The last of twelve sliding tip holders in a pipette is drawn along by a rod and moves the spacing indicator. Heights are from the track's underside, other sizes from the tip's axis, in mm.

- Track: 3 thick, slot 4.2 wide.
- Disposable tip: mouth 3.41 in a 0.6 band, bore tapering 0.07 per mm behind; seats 5 deep, rim at -4.2.
- Ejector plate: 3.9 slot, from -3.2 to -1.65.
- Hose tube: 0.7, on the axis, from +5 up.
- Link pin: 1.6 x 2 tenon at +5.9, seated 3.17 out on the cover side.
- Rod: 3 mm, at +7 and 1.6 toward the window, ending 2.1 heelward; its 1 x 5 cross pin is at 3.8.
- Indicator slot: 3.4 long, 2.6 high, at +11, 5.2 to 7.7 toward the window.

Room: 2.3 toeward, 7.2 heelward. Loads: 20 N up from the tip, 30 N from rod to indicator. Sample air passes through, so it is autoclaved at 121 °C. 2,000 a year.

One small piece has to seal a tip, slide on the track and take the rod's pull, and then survive 121 °C steam. PEEK does all of that, and moulding forms the cone, arm and bosses together. Only the waist is milled, as its flanks need ±0.01 mm, and the rod's socket and pin hole are drilled.

The cone is 3.1 mm at its end and widens 0.07 mm per mm. At 5 mm it measures 3.45 mm, 0.04 mm more than the tip's band, which grips and seals. The waist leaves 0.06 mm on the bare track. Its lower shoulders take the 20 N on 2 x 4.9 x 0.8 = 7.8 mm², or 2.6 MPa.

The tail reaches 7 mm back and holds 4.9 mm of rod. At 30 N the cross pin bears on 2 mm² of PEEK, or 15 MPa. Two pockets keep the tail from being a thick lump.

An arm passes the 30 N to the indicator through a blade 3.2 mm long, which has 0.1 mm at each end of its slot. The air bore narrows to 0.5 mm, so the hose tube stops on a shoulder.

CAD program (CadQuery, mm):

```python
"""End fitting. z = 0 lies 2.2 below the track's underside; x runs toward the toe and y toward the window."""

from math import radians, tan
import cadquery as cq

DRAFT = 1
FINE_DRAFT = 0.6
CONE_D, CONE_TAPER, CONE_L, CONE_X = 3.1, 0.07, 8, -7  # the tip's cone: end diameter, taper per mm, length, and z of its end
TRACK_X = 2.2
TRACK_T = 3
TRACK_SLOT = 4.2
TRACK_TOP = TRACK_X + TRACK_T
WAIST_PLAY = 0.06
FITTING_L, FITTING_HALF, FITTING_TOP, LUG_W, LUG_Z, TAIL_L = 4.4, 2.9, 10, 1.6, 4.2, 7
BORE_STEP_X, THROAT_D = 6, 0.5  # the bore narrows to a shoulder for the nipple
NIPPLE_IN = 2.8
NIPPLE_HOLE = 0.75
LINK_Z = -3.2
LINK_GAP = 0.03
PIVOT_X = 8.1
TENON_D = 1.6
ROD_D = 3
ROD_X = 9.2
ROD_Z = 1.6
ROD_IN = 4.9
ROD_PIN = (1, 5)
ROD_PIN_AT = 3.2
ROD_BOSS = 2.6
ROD_PIN_HOLE = ROD_PIN[0] + 0.05
WINDOW_X = 12.8


def bar(x0, x1, y0, y1, z0, z1):
    return cq.Workplane("XY", origin=(x0, y0, z0)).box(x1 - x0, y1 - y0, z1 - z0, centered=False)


def drafted_bar(x0, x1, z0, z1, y0, y1, draft):
    """A rectangle drawn at y0 that runs to y1, and narrows on the way by the draft."""
    w, h = x1 - x0, z1 - z0
    inset = 2 * abs(y1 - y0) * tan(radians(draft))
    return (
        cq.Workplane("XZ", origin=((x0 + x1) / 2, y0, (z0 + z1) / 2))
        .rect(w, h)
        .workplane(offset=y0 - y1)
        .rect(w - inset, h - inset)
        .loft(ruled=True)
    )


def tip_cone():
    root = CONE_X + CONE_L
    return (
        cq.Workplane("XZ")
        .polyline([(0, CONE_X), (CONE_D / 2, CONE_X), ((CONE_D + CONE_TAPER * CONE_L) / 2, root), (0, root)])
        .close()
        .revolve(360, (0, 0, 0), (0, 1, 0))
        .faces("<Z")
        .edges()
        .fillet(0.4)
    )


def fitting_body(tail):
    """Cone and body, with the link's boss."""
    root = CONE_X + CONE_L
    slope = FITTING_HALF * tan(radians(FINE_DRAFT))
    body = (
        cq.Workplane("XY", origin=(0, 0, root))
        .polyline([
            (-tail, 0),
            (slope - tail, -FITTING_HALF),
            (FITTING_L / 2 - slope, -FITTING_HALF),
            (FITTING_L / 2, 0),
            (FITTING_L / 2 - slope, FITTING_HALF),
            (slope - tail, FITTING_HALF),
        ])
        .close()
        .extrude(FITTING_TOP - root)
    )
    boss = cq.Workplane("XZ", origin=(0, 0, PIVOT_X)).circle(1.5).extrude(-LINK_Z - LINK_GAP)
    return body.union(tip_cone()).union(boss)


def fitting_bore():
    seat = FITTING_TOP - NIPPLE_IN
    step_r = 1.3 / 2 - (BORE_STEP_X - CONE_X) * tan(radians(FINE_DRAFT))
    return (
        cq.Workplane("XZ")
        .polyline([
            (0, CONE_X),
            (1.3 / 2, CONE_X),
            (step_r, BORE_STEP_X),
            (THROAT_D / 2, BORE_STEP_X),
            (THROAT_D / 2, seat),
            (NIPPLE_HOLE / 2, seat),
            (NIPPLE_HOLE / 2, FITTING_TOP + 5),
            (0, FITTING_TOP + 5),
        ])
        .close()
        .revolve(360, (0, 0, 0), (0, 1, 0))
    )


def moulded_end_fitting():
    """The last fitting has a tail for the rod, and a blade that carries the indicator along."""
    blade_top = WINDOW_X + 1.4
    pivot_hole = cq.Workplane("XZ", origin=(0, -1.05, PIVOT_X)).circle((TENON_D - 0.02) / 2).extrude(5 - 1.05)
    return (
        fitting_body(TAIL_L)
        .cut(bar(-TAIL_L - 1, -FITTING_L / 2 - 0.5, -FITTING_HALF, FITTING_HALF, 0, TRACK_X + 0.1))
        .union(bar(-TAIL_L, -LUG_W, ROD_Z - ROD_BOSS, ROD_Z + ROD_BOSS, ROD_X - ROD_BOSS, ROD_X + ROD_BOSS))
        .union(bar(-LUG_W, LUG_W, 1.6, LUG_Z, TRACK_TOP + 1.4, blade_top))
        .union(bar(-LUG_W, LUG_W, LUG_Z, 4.8, FITTING_TOP, blade_top))
        .union(bar(-LUG_W, LUG_W, 4.8, 7, WINDOW_X - 0.6, blade_top))
        .union(drafted_bar(-LUG_W, LUG_W, WINDOW_X - 0.6, blade_top, 7, 7.7, 30))
        .cut(fitting_bore())
        .cut(pivot_hole)
        .cut(drafted_bar(1.3 - TAIL_L, -1.9, TRACK_TOP + 1.2, FITTING_TOP - 1.2, -1.2, -4, -DRAFT))  # cored out
        .cut(drafted_bar(1.3 - TAIL_L, -1.9, TRACK_X + 1.3, ROD_X - ROD_BOSS - 0.1, 0.5, 4, -DRAFT))
    )


fitting = moulded_end_fitting()

# The two milled grooves that run on the track.
waist_y = (TRACK_SLOT - WAIST_PLAY) / 2
for y0, y1 in ((-4, -waist_y), (waist_y, 4)):
    fitting = fitting.cut(bar(-TAIL_L - 1, FITTING_L, y0, y1, TRACK_X - WAIST_PLAY / 2, TRACK_TOP + WAIST_PLAY / 2))

# The rod's hole, with its drill point, and the hole for its pin.
rod_hole = (
    cq.Workplane("XY", origin=(-TAIL_L, ROD_Z, ROD_X))
    .polyline([
        (0, 0),
        (0, ROD_D / 2),
        (ROD_IN, ROD_D / 2),
        (ROD_IN + 0.85, ROD_D / 2 - 0.85 * tan(radians(59))),
        (ROD_IN + 0.85, 0),
    ])
    .close()
    .revolve(360, (0, 0, 0), (1, 0, 0))
)
pin_hole = (
    cq.Workplane("XY", origin=(ROD_PIN_AT - TAIL_L, ROD_Z, ROD_X - ROD_BOSS))
    .circle(ROD_PIN_HOLE / 2)
    .extrude(2 * ROD_BOSS)
)

result = fitting.cut(rod_hole).cut(pin_hole)
```
